This part closes the pot of a screw jack, carries the upper thrust bearing and keeps the lifting screw upright. Heights are from the pot's rim, a flat ring 80 to 100 mm across. The pot has an M80x2 internal thread down to 19 mm below the rim. The bearing's outer washer, 60 mm across and 4 mm thick, has its top face 14 mm below the rim. The wheel's hub, 37.94 mm across, turns inside it and ends 6 mm below the rim; a Tr30 screw slides through on the axis. A push on the jack sends 25 kN upward through the washer. At assembly the bearing play is taken up to a slight drag, at whatever angle that happens, and the setting must then hold. The jack works indoors in dust, and 1,000 are built a year.

Play has to be set at any angle, so the cap is its own adjuster: it screws into the pot and stops 0.5 mm clear of the rim. Two M5 set screws at 44 mm radius then press on the rim and jam the thread. Two 6 mm holes take a pin spanner.

It is sand cast in ductile iron and turned all over. The 13 mm of M80x2 thread carries 25 kN at about 16 MPa in shear, taking half its length as metal at the root.

The washer lies in a 60.4 mm recess with 0.2 mm of room all round, so it floats and the 38 mm bore above it takes the hub's side force. Above the hub a 30.3 mm bore, 16 mm long, guides the screw. The 97 mm flange stays inside the pot's outline.

CAD program (OpenSCAD, mm):

```openscad
// Top cap. z = 0 is the flange's underside, 0.5 mm above the pot's rim, and z points up.
// WORM_Z, THREAD_Z, POT_H and CAP_Z count from the housing's sole, 86 mm below the rim;
// COLLAR_Z, THRUST_Z and JOURNAL_Z count from the middle of the wheel, which lies at WORM_Z.

$fn = 192;

EDGE = 0.5;                                 // broken edges
WORM_Z = 45;
THRUST = [40, 60, 13];                      // ISO 104, 51108
RECESS_D = THRUST[1] + 0.4;                 // the thrust washers float, and the wheel's journals take the side force
COLLAR_Z = 14;
JOURNAL_D = 38;
JOURNAL_Z = 35;
THRUST_Z = COLLAR_Z + THRUST[2];
POT_H = 86;
CAP_THREAD = 80;
THREAD_Z = 67;
RELIEF_W = 4;
CAP_D = 97;
CAP_T = 10.5;
CAP_GAP = 0.5;
CAP_Z = POT_H + CAP_GAP;
GRUB_D = 5;
GRUB_R = 44;
GUIDE_D = 30.3;                             // bores that guide the screw
SPANNER_D = 6;                              // pin spanner holes
SPANNER_R = 36;
SPANNER_DEPTH = 6;
CAP_NECK = 77;
CAP_FOOT = THREAD_Z + 1 - CAP_Z;
CAP_SEAT = WORM_Z + THRUST_Z - CAP_Z;
CAP_HUB = WORM_Z + JOURNAL_Z + 1 - CAP_Z;
CAP_BORES = [
    [RECESS_D / 2 + EDGE, CAP_FOOT],
    [RECESS_D / 2, CAP_FOOT + EDGE],
    [RECESS_D / 2, CAP_SEAT],
    [JOURNAL_D / 2 + EDGE, CAP_SEAT],
    [JOURNAL_D / 2, CAP_SEAT + EDGE],
    [JOURNAL_D / 2, CAP_HUB],
    [GUIDE_D / 2, CAP_HUB]
];
eps = 0.01;


// A blind hole with the drill's point, from z = 0 down.
module drilled(d, depth) {
    rotate_extrude()
        polygon([
            [0, eps],
            [0, -depth - d / 2 * tan(20)],
            [d / 2, -depth],
            [d / 2, eps]
        ]);
}


module cap() {
    difference() {
        rotate_extrude()
            polygon(concat(CAP_BORES, [
                [GUIDE_D / 2, CAP_T - EDGE],
                [GUIDE_D / 2 + EDGE, CAP_T],
                [CAP_D / 2 - EDGE, CAP_T],
                [CAP_D / 2, CAP_T - EDGE],
                [CAP_D / 2, 0],
                [CAP_NECK / 2, 0],
                [CAP_NECK / 2, -RELIEF_W],
                [CAP_THREAD / 2, -RELIEF_W],
                [CAP_THREAD / 2, CAP_FOOT + (CAP_THREAD - CAP_NECK) / 2],
                [CAP_NECK / 2, CAP_FOOT]
            ]));

        for (x = [-GRUB_R, GRUB_R])
            translate([x, 0, -eps])
                cylinder(d = GRUB_D, h = CAP_T + 2 * eps);

        for (y = [-SPANNER_R, SPANNER_R])
            translate([0, y, CAP_T])
                drilled(SPANNER_D, SPANNER_DEPTH);
    }
}

cap();
```
